Behind this corner panel of a mobile robot hangs a safety scanner, whose plugs a technician must reach from outside. The panel closes the corner and comes off for that.

Measure from the floor under the robot's middle, x rearward and z up. The body's faces are x = -405 and y = -280, with a 55 mm outer radius between them. The neighbouring panels' edges are at y = -112 on the front and x = -240 on the side. The top plate's underside is at z = 298, and the scanner looks out below z = 205. The scanner is 94 mm across, centred at x = -345, y = -222.

Two steel brackets stand behind the ends, with M4 threads at z = 220 and 279: one pair at y = -119, the other at x = -247. Expect knocks from trolleys. Each robot has two such corners, half a turn apart, so we need 200 a year.

A removable corner should be one plain piece with its screws in plain sight. It is 1.5 mm DC01 steel, laser-cut as a strip about 307 x 92.5 mm and rolled to a 53.5 mm inside radius.

The inner faces pass the scanner with at least 9.5 mm of air, so a dent doesn't reach it at once. The lower edge stops at z = 205 to keep the view free, and the upper at 297.5, just under the top plate. Each end stands 0.6 mm off its neighbour, enough to draw the cover out past painted edges.

Four 4.5 mm holes match the brackets' M4 threads. Their centres lie 6.4 mm from the ends, which leaves about 4 mm of sheet beside each hole. All outline edges are broken by 0.3 mm, since the cover is handled at every service.

CAD program (FreeCAD, mm):

```python
"""Scanner cover."""

import math
import FreeCAD as App
import Part
from FreeCAD import Vector

CLEAR = {2.5: 2.9, 3: 3.4, 4: 4.5, 5: 5.5, 6: 6.6, 8: 9, 10: 11}
EDGE_BREAK = 0.3  # on the cut edges of the body's panels and plates
HALF_L, HALF_W, CORNER, SKIN, JOINT_GAP = 405, 280, 55, 1.5, 0.6
BAND_Z = (205, 297.5)
BAND_SEAM_X, BAND_SEAM_Y, BAND_SCREW_IN, BAND_SCREW_Z = 240, 112, 7, (220, 279)


def cut_holes(sheet, places, d, depth):
    """Holes that come with the blank: cut by the laser, printed, or in a bought part."""
    holes = [Part.makeCylinder(d / 2, depth + 0.02, point + outward * 0.01, -outward) for point, outward in places]
    return sheet.cut(holes)


def break_edges(sheet, which):
    """Breaks the square edges of outline and cut-outs on both faces of a sheet. It is too large to tumble, so its flat blank is brushed; the brushed round is drawn as a chamfer"""
    return sheet.makeChamfer(EDGE_BREAK, [e for e in sheet.Edges if which(e)])


INSIDE = CORNER - SKIN


def on_side(x, z):
    """A point on the near side's outer face, and the way outward."""
    return Vector(x, -HALF_W, z), Vector(0, -1, 0)


def on_front(y, z):
    return Vector(-HALF_L, y, z), Vector(-1, 0, 0)


def wrap(end_x, end_y, z):
    """Sheet that follows the body's outline, anticlockwise from above."""
    low, high = z
    cx, cy = -HALF_L + CORNER, -HALF_W + CORNER

    def bend(r):
        """Start, middle and end of the bend at radius r."""
        m = r * math.sqrt(0.5)
        return Vector(cx - r, cy, low), Vector(cx - m, cy - m, low), Vector(cx, cy - r, low)

    outer, inner = bend(CORNER), bend(INSIDE)
    front_out, front_in = Vector(-HALF_L, end_y, low), Vector(-HALF_L + SKIN, end_y, low)
    side_out, side_in = Vector(end_x, -HALF_W, low), Vector(end_x, -HALF_W + SKIN, low)
    section = Part.Wire([
        Part.makeLine(front_out, outer[0]),
        Part.Arc(*outer).toShape(),
        Part.makeLine(outer[2], side_out),
        Part.makeLine(side_out, side_in),
        Part.makeLine(side_in, inner[2]),
        Part.Arc(inner[2], inner[1], inner[0]).toShape(),
        Part.makeLine(inner[0], front_in),
        Part.makeLine(front_in, front_out),
    ])
    return Part.Face(section).extrude(Vector(0, 0, high - low))


COVER_SCREWS = [on_side(-BAND_SEAM_X - BAND_SCREW_IN, z) for z in BAND_SCREW_Z]
COVER_SCREWS += [on_front(-BAND_SEAM_Y - BAND_SCREW_IN, z) for z in BAND_SCREW_Z]

END_X, END_Y = -BAND_SEAM_X - JOINT_GAP, -BAND_SEAM_Y - JOINT_GAP


def on_outline(edge):
    """Long edges at the top, the bottom and the two ends; not those across the sheet's thickness."""
    c = edge.CenterOfMass
    at_rim = min(abs(c.z - z) for z in BAND_Z) < 0.001
    at_end = abs(c.x - END_X) < 0.001 or abs(c.y - END_Y) < 0.001
    return edge.Length > 1.1 * SKIN and (at_rim or at_end)


part = wrap(END_X, END_Y, BAND_Z)
part = cut_holes(part, COVER_SCREWS, CLEAR[4], SKIN)
part = break_edges(part, on_outline)

result = part
Part.show(result)
```
